- Closes the tail of a charging plug's handle and keeps the cable from kinking there.
- Datum: the handle's tail face on the cable's axis; z outward along the cable.
- Handle: two halves that close round the part. Their end wall is about 3 mm thick with a Ø32 mm opening; outside, the tail is nearly 50 mm across.
- Inside, a cable clamp begins 23 mm from the tail face. It takes all pull, so this part sees only bending, in any direction.
- Cable: round, Ø12 mm, polyurethane sheath.
- Rain must not run in along the cable or through the opening.
- Outdoors, −10 to 40 °C, bent at every use.
- 2,000 a year.

Bending in every direction, in the cold and wet, calls for rubber; EPDM keeps its stretch outdoors. The boot is pressed round a mandrel that forms its bore.

A neck of 33.6 mm sits in the 32 mm opening, so the closing halves squeeze it by 0.8 mm all round. A flange of 38 mm inside and a shoulder of 42 mm outside hold it in place.

The body tapers over 39 mm from the tail, so it grows softer towards its tip. Three rows of slots, 3.2 mm wide, soften it further. They leave four spines 7 mm wide and an unbroken inner wall of at least 3.1 mm, so no water enters through them. The mould parts along two of the spines, and the slots lie along its pull.

For the last 6 mm the bore is 11.2 mm and grips the 12 mm cable as a sealing lip. Behind it the bore widens to 21 mm, which gives the cable room to curve.

The part in CadQuery (millimetres):

```python
"""Boot. Along z from the shells' tail; the lip at its tip seals on the cable."""

import cadquery as cq

BOOT_L, BOOT_NECK = 39, 32
CABLE_D = 12
BOOT_BORE = [(CABLE_D / 2 - 0.4, BOOT_L), (CABLE_D / 2 - 0.4, 33), (8, 30), (10.5, -6.4)]


def turned(*profile):
    """A solid of revolution about z from (radius, z) corners."""
    return cq.Workplane("XZ").polyline(profile).close().revolve(360, (0, 0, 0), (0, 1, 0))


neck = BOOT_NECK / 2 + 0.8
boot = turned((19, -6.4), (19, -3.4), (neck, -3.4), (neck, 0), (21, 0), (21.7, 0.8), (17.5, 31), (16.5, 32.5), (12, 33.5), (9, 35.5), (7.5, BOOT_L), *BOOT_BORE)

spines = cq.Workplane("XY").box(60, 7, 2 * BOOT_L).union(cq.Workplane("XY").box(7, 60, 2 * BOOT_L))
for z in (6.5, 16, 25.5):
    # four slots between the spines
    slots = cq.Workplane("XY", origin=(0, 0, z)).circle(25).circle(14 - z / 10).extrude(3.2).cut(spines)
    boot = boot.cut(slots)

result = boot
```
